The hand pulls a press lever with up to 200 N, many times an hour, often with oily gloves. Design the soft covering for its end. The lever is a plain steel rod, 10 mm in diameter, with a 1 mm chamfer on its free end. That end is 229 mm from the pivot, and the pull should be centred about 170 mm from it. The covering must not turn or creep on the rod, and the rod's end must not be felt through it. It will meet mineral oil, grease and chain lubricant. We build 3,000 levers a year, with one covering each.

Oil rules out natural rubber, so I use NBR. It is pressed in a split mould round a core rod and blown off with air, which works because the wall is even and the inside has no undercut.

The length follows from the hand. With 2 mm of rubber over the rod's end, the covering ends 231 mm from the pivot; 120 mm of length centres it at 171 mm and takes a gloved hand.

The bore is 9.5 mm, so the rubber stretches about 5 % on the 10 mm rod and grips it without glue. The wall is moulded 2.25 mm thick, for an outside of 14 mm.

The far end is closed, with a 5 mm radius outside. Inside, the corner of the floor has a 1 mm chamfer that follows the rod's own, so the rubber is not cut there. The outside radius leaves 1.5 mm of rubber at that corner as moulded; without the chamfer it would be 0.9 mm.

CAD program (CadQuery, mm):

```python
"""Lever grip. z = 0 is the open end, 111 mm from the lever's pivot; +Z points to the closed end."""

import cadquery as cq

CHAMFER = 1
LEVER_D = 10
SKIN, STRETCH, LEVER_GRIP_L = 2, 0.5, 120

bore = (
    cq.Workplane("XY")
    .circle((LEVER_D - STRETCH) / 2)
    .extrude(LEVER_GRIP_L - SKIN)
    .faces(">Z")
    .edges()
    .chamfer(CHAMFER)
)

grip = (
    cq.Workplane("XY")
    .circle(LEVER_D / 2 + SKIN)
    .extrude(LEVER_GRIP_L)
    .faces(">Z")
    .edges()
    .fillet(LEVER_D / 2)
    .cut(bore)
)

result = grip
```
